- Turns the rotation of an adjuster screw into a straight push on a printer's table.
- Slides in a 14 mm reamed bore, 65 mm deep. Distances count from the bore's mouth.
- M8 x 0.75 screw on the axis; its end lies 22 mm in and does not move lengthwise.
- An 8 mm drive pin stands across the axis, 37 mm in at mid travel. It runs in a slot, which stops rotation.
- Travel: 5 mm either way.
- A spring, 13 mm across, pushes from behind with 32 to 68 N and needs at least 16 mm of the bore.
- The table loads the pin with 15 N, 15.5 mm off the axis. Tilt there should stay under 0.02 mm.
- Greased; three per machine, so 1,800 a year.

Tilt sets the length. With 0.04 mm of play in the bore, a 38 mm long nut lets the pin's contact point move 0.04 / 38 × 15.5 = 0.016 mm. A nut only as long as it is wide would allow 0.044. The spring and the travel leave 39 mm, so 38 fits.

It is a plain plunger of 13.96, turned from brass, which runs well on a steel screw and in an aluminium bore.

The pin hole is 31 mm from the front face, so that face sits 6 mm inside the mouth at mid travel. The screw then engages 16 mm, and between 11 and 21 over the whole travel. The thread is 24 deep: the screw never bottoms, and 3 mm of solid brass remain before the pin hole.

That cross hole is 7.98, which grips the 8 mm pin by a press fit. Both ends are chamfered 0.5 so that they do not scrape the bore.

The part in OpenSCAD (millimetres):

```openscad
// Travelling nut. z = 0 is its front face, 6 mm inside the bore's mouth at mid travel; z points out of the bore.

$fn = 96;

EDGE = 0.5;  // usual chamfer
PLAY = 0.04;  // running and slip fits, off the shaft
PRESS = 0.02;  // dowels in their reamed holes
M8 = 8;
// travelling nut
RUNNER_D = 14;
RUNNER_L = 38;
RUNNER_TAP_L = 24;
RUNNER_PIN_AT = 31;
DRIVE_D = 8;
eps = 0.01;

// Cylinder from z = 0 down, chamfered at both ends
module chamfered_rod(d, l, edge) {
    r = d / 2;
    rotate_extrude()
        polygon([
            [0, -l],
            [r - edge, -l],
            [r, -l + edge],
            [r, -edge],
            [r - edge, 0],
            [0, 0]
        ]);
}

difference() {
    chamfered_rod(RUNNER_D - PLAY, RUNNER_L, EDGE);

    // tapped hole
    translate([0, 0, -RUNNER_TAP_L])
        cylinder(d = M8, h = RUNNER_TAP_L + eps);

    // cross hole for the pin
    translate([0, 0, -RUNNER_PIN_AT])
        rotate([90, 0, 0])
            cylinder(d = DRIVE_D - PRESS, h = RUNNER_D + 2, center = true);
}
```
